A clamp tilts through 90° on a horizontal pivot. Its two crank plates, 12.7 mm thick with 25 mm holes, have their inner faces 41 mm either side of the centre; between them sit two oil-filled bronze bushes of 25.04 mm bore and 25 mm length, whose outer ends are 40.5 mm from the centre. The pin must turn with the cranks, each of which has an M6 set screw, and carry a retaining cap with an M8 screw at either end without pinching the cranks. Allow for 6 kN across it and 60 pins a year.

The bushes need a smooth, round, hard-wearing partner. I turn the pin from 42CrMo4, bought quenched and tempered, and grind it to 24.97 mm. That leaves 0.07 mm of play in the bushes and lets it slide into the cranks.

Strength isn't critical. Each end carries 3 kN from a crank to a bush about 19 mm away between centres, so 58 N m gives 38 MPa. Pressure on the bushes is 6,000 / (2 × 25 × 25) = 4.8 MPa.

The length matters more. The cranks measure 107.4 mm over their outer faces, and the pin is 108.4 mm. Its ends stand out by 0.5 mm each, so the caps tighten against the pin and can't squeeze the cranks onto the bushes. Both ends are tapped M8, 18 mm deep, and chamfered by 1 mm for entry.

The model, in CadQuery:

```python
"""Tilt pin."""

import cadquery as cq

T13 = 12.7
G14, G38, G34 = 13.157, 16.662, 26.441  # ISO 228 port threads G1/4, G3/8 and G3/4
PITCH = {4: 0.7, 5: 0.8, 6: 1, 8: 1.25, 10: 1.5, 12: 1.75, 14: 2, 16: 2, G14: 1.337, G38: 1.337, G34: 1.814}
CORE = {4: 3.3, 5: 4.2, 6: 5, 8: 6.8, 10: 8.5, 12: 10.2, 16: 14, G38: 15}
PIN_PLAY = 0.03
END_PLAY = 0.5
SIDE_PLAY = 0.5  # how far the pin stands out of each crank
LEAD_IN = 1
TILT_PIN_D = 25
CRANK_IN = 41


def blind_taps(body, d, depth, ends):
    for end in ends:
        body = body.faces(end).workplane().cboreHole(CORE[d], d, depth, depth + 3 * PITCH[d])
    return body


d = TILT_PIN_D
span = 2 * (CRANK_IN + T13)
thread = 8
clamps = False

half = span / 2 + (-END_PLAY if clamps else SIDE_PLAY)
p = (
    cq.Workplane("XY")
    .circle((d - PIN_PLAY) / 2)
    .extrude(half, both=True)
    .faces("|Z")
    .edges()
    .chamfer(LEAD_IN)
)
p = blind_taps(p, thread, 2 * thread + 2, [">Z", "<Z"])

result = p
```
